A sweeper's hopper is a drawer at its tail. This piece forms its front, floor and back; two side sheets on slides close its ends. Positions are (x rearward, z above ground), in mm, with y from the middle.

1. The side sheets' inner faces are at y ±298.
2. Litter comes in through a wall opening whose lower edge is z 215. A foam seal round it, from x 928 to 937, must be pressed by the front.
3. The back closes against a deck lip at x 1551. An M6 knob at y 0, z 400 draws it there.
4. A tail panel lies on the back's outside at x 1553. Lower down its inner face slopes from (1553, 216) to (1452, 106).
5. Handles: M6 at z 381, y ±77 and ±173.
6. The deck's underside is z 429. Stay above z 100.
7. Three bins stand on the floor, 64 kg in all.

Wet litter; 300 a year.

One sheet, folded three times, makes front, floor, sloping heel and back, with no seam across the floor where wet litter would sit. It is S235, 1.9 mm thick, 596 mm wide, and welded between the side sheets.

The floor is held on all four edges: by the sides, the front and the heel. 64 kg spread over it give about 53 MPa, and twice that on bumps.

The front stands at x 934 and presses the seal by 3 mm. It is only as high as the opening's lower edge, z 215, so that litter flies in over it. The low lip also limits how high loose litter can heap.

The heel rises at 47°, alongside the tail panel, and uses the room down to z 106. The back reaches z 424, 5 mm under the deck. Five 6.6 mm holes in it take the knob's stud and the handles' screws.

The model, in build123d:

```python
"""Hopper tub."""

import math
from build123d import *

X, Y, Z = Vector(1, 0, 0), Vector(0, 1, 0), Vector(0, 0, 1)
SIDES = (-1, 1)
LIGHT = 1.9
SHEET = 3.04
WALL = 4
CLEAR = {3: 3.4, 4: 4.5, 6: 6.6, 8: 9, 10: 11, 12: 13}
POCKET_X = 1557


def at(point, up=Z, along=None):
    """The place whose z axis points along up."""
    up = Vector(up).normalized()
    along = Vector(along) if along else (Y if abs(up.X) > 0.9 else X)
    return Location(Plane(origin=Vector(point), z_dir=up, x_dir=along - up * along.dot(up)))


def outline(points):
    """A face through (x, y) corners. A third number rounds a corner, or chamfers it if negative; a list of points is a spline."""
    ends = [(Vector(*p[0][:2]), Vector(*p[-1][:2])) if isinstance(p, list) else (Vector(*p[:2]),) * 2 for p in points]
    edges, reached = [], []
    for k, p in enumerate(points):
        start, end = ends[k]
        if isinstance(p, list):
            edges.append(Edge.make_spline([Vector(*q) for q in p]))
        elif len(p) == 3:
            back, on = (ends[k - 1][1] - start).normalized(), (ends[(k + 1) % len(points)][0] - start).normalized()
            half = math.radians(back.get_angle(on)) / 2
            leg = p[2] / math.tan(half) if p[2] > 0 else -p[2]
            crown = start + (back + on).normalized() * (p[2] / math.sin(half) - p[2])
            start, end = start + back * leg, start + on * leg
            edges.append(Edge.make_three_point_arc(start, crown, end) if p[2] > 0 else Edge.make_line(start, end))
        reached.append((start, end))
    edges += [Edge.make_line(a[1], b[0]) for a, b in zip(reached, reached[1:] + reached[:1]) if (a[1] - b[0]).length > 1e-6]
    face = Face(Wire.combine(edges)[0])
    return face if face.normal_at().Z > 0 else -face


def strip(line, thick):
    """The section of a bent sheet whose middle runs along line. Its inside radii are one thickness."""
    line, left, right = [Vector(*p) for p in line], [], []
    for k, p in enumerate(line):
        before = (p - line[k - 1] if k else line[1] - p).normalized()
        after = (line[k + 1] - p).normalized() if k < len(line) - 1 else before
        turn = before.cross(after).Z
        out = (Z.cross(before) + Z.cross(after)) * (thick / 2 / (1 + before.dot(after)))
        for side, way in ((left, 1), (right, -1)):
            q = p + out * way
            side.append((q.X, q.Y, thick if turn * way > 0 else 2 * thick) if abs(turn) > 1e-9 else (q.X, q.Y))
    return outline(left + right[::-1])


def bent(plane, line, thick, start, end):
    """A sheet bent along a line on that plane, as wide as from start to end along its normal."""
    return Solid.extrude(plane.offset(start) * strip(line, thick), plane.z_dir * (end - start))


def rod(diameter, start, way, length):
    return Solid.make_cylinder(diameter / 2, length, Plane(at(start, way)))


def bore(diameter, starts, way, depth):
    """Holes in the open part."""
    add([rod(diameter, start, way, depth) for start in starts], mode=Mode.SUBTRACT)


HOPPER_KNOB_Z, HANDLE_Z, HANDLE_Y, HANDLE_SPAN = 400, 381, 125, 96
HANDLE_SCREWS = [s * HANDLE_Y + i * HANDLE_SPAN / 2 for s in SIDES for i in SIDES]
FASCIA_HOLES = [(13, 0, HOPPER_KNOB_Z), *((CLEAR[6], y, HANDLE_Z) for y in HANDLE_SCREWS)]
SIDE_IN = 322
SLIDE = (76, 19)
HOPPER_FRONT, HOPPER_BACK, HOPPER_HALF, HOPPER_FLOOR, HOPPER_TOP, HOPPER_LIP = 934, POCKET_X - WALL, SIDE_IN - SLIDE[1] - SHEET, 106, 424, 215
HOPPER_HEEL = [(1444, HOPPER_FLOOR), (HOPPER_BACK, 224)]


def tub_line(front, heel, top):
    """The middle of a tub's sheet, from its low lip over floor and heel to the top of its back."""
    t, ((x0, z0), (x1, z1)) = LIGHT / 2, heel
    return [(front + t, HOPPER_LIP), (front + t, z0 + t), (x0 - t / 2, z0 + t), (x1 - t, z1 + t / 2), (x1 - t, top)]


with BuildPart() as tub:
    add(bent(Plane.XZ, tub_line(HOPPER_FRONT, HOPPER_HEEL, HOPPER_TOP), LIGHT, LIGHT - HOPPER_HALF, HOPPER_HALF - LIGHT))
    bore(CLEAR[6], [(HOPPER_BACK, y, z) for _, y, z in FASCIA_HOLES], -X, LIGHT)

result = tub.part
```
